A seat carries a drive gearbox beside a frame rail on a field machine; with two on each machine, 300 are needed a year. Measure from the gearbox's centre, across the rail. The box has an 84 mm square foot with four M8 threads, 28 mm either way along the rail, and 28 mm outward and 12 mm inward across it. The rail is 40 mm wide, begins 33 mm inward, and its top lies 8 mm below the foot. The box reacts 280 N m in work and 485 N m at worst, about an axis across the rail. One of the two boxes also drives a wheel's chain, whose sprocket sits on its shaft 64 mm outward, between the box's outer wall at 34 mm and a bearing at 110 mm. The box therefore takes 46/76 of the chain's pull, which presses it down, 34 mm outward of its centre, with 2.6 kN in work and 4.5 kN at worst. Mud and rain reach it.

The 8 mm between rail and foot sets the thickness, so one flat S235 plate fills it without packing. It is laser-cut, with four 9 mm holes for M8 bolts from below, and welded to the rail.

It measures 90 mm along the rail, 3 mm past the foot at each end. Across, it is 110 mm: it backs the whole foot and lies 32 mm onto the rail, stopping 8 mm short of the far side to leave room for a seam.

Two 90 mm seams with a 4 mm throat take the worst torque at 485,000 / (2 × 4 × 90² / 6) = 45 MPa. The chain adds 39 MPa at most. The outer bolts stand 61 mm off the rail. Plate bending there depends on how far the stiff foot helps, and has to be tested at 485 N m, with the chain's 4.5 kN on the box that carries it.

Under that box a bare plate is too weak: the chain's share alone bends it at the rail with 4,500 × 67 / (90 × 8² / 6) = 314 MPa, and S235 yields at 235 MPa. This seat therefore has two upright S235 ribs, 6 mm thick, 50 mm deep and 72 mm long, welded under the plate's two ends and to the rail's side. By themselves they bring the chain's share down to 302,000 / (2 × 6 × 50² / 6) = 60 MPa. The worst torque, on ribs 84 mm apart, adds 485,000 / 84 × 61 / (6 × 50² / 6) = 141 MPa if the outer bolts take it all, which makes 201 MPa.

The ribs go on after the plate's own seams, so these keep their full 90 mm. Each rib is bevelled and welded to the plate from outside only: its inner face stands 11 mm from the bolts' middles, and a socket needs that room.

The other box drives no chain, and a leg's plate covers the rail's side there, where ribs would have to end. Its seat is the same plate without ribs, so the year's 300 are 150 of each.

The model, in build123d, of the seat with ribs:

```python
"""Gearbox seat."""

from functools import cache
from build123d import *

SEAT_T = 8
BOX_BOLTS = [(x, y) for x in (-28, 28) for y in (-28, 12)]
RIB_T, RIB_H, RIB_Y = 6, 50, (-39, 33)  # from the plate's rounded corners to the rail's side


def outline(points, r=0):
    """A polygon through (x, y) or (x, y, corner radius)."""
    with BuildSketch() as sketch:
        turn = sum(a[0] * b[1] - b[0] * a[1] for a, b in zip(points, [*points[1:], points[0]]))
        Polygon(*[p[:2] for p in (points if turn > 0 else points[::-1])], align=None)
        for p in points:
            if radius := (p[2] if len(p) > 2 else r):
                fillet(sketch.vertices().sort_by_distance((*p[:2], 0))[0], radius)
    return sketch.sketch


def rect(x0, y0, x1, y1, r=0):
    return outline([(x0, y0), (x1, y0), (x1, y1), (x0, y1)], r)


def plate(t, shape, holes=(), windows=()):
    """A flat piece from z = 0 to t, with holes (x, y, d)."""
    with BuildPart() as part:
        with BuildSketch():
            add(shape)
            for window in windows:
                add(window, mode=Mode.SUBTRACT)
            for x, y, d in holes:
                with Locations((x, y)):
                    Circle(d / 2, mode=Mode.SUBTRACT)
        extrude(amount=t)
    return part.part


@cache
def make_gearbox_seat():
    return plate(SEAT_T, rect(-45, -45, 45, 65, 6), [(x, y, 9) for x, y in BOX_BOLTS])


@cache
def make_ribbed_gearbox_seat():
    """For the box that drives the chain; the other box stands on the plain plate."""
    with BuildPart() as part:
        add(make_gearbox_seat())
        with Locations(*[(s * (45 - RIB_T / 2), sum(RIB_Y) / 2, -RIB_H / 2) for s in (-1, 1)]):
            Box(RIB_T, RIB_Y[1] - RIB_Y[0], RIB_H)
    return part.part


result = make_ribbed_gearbox_seat()
```
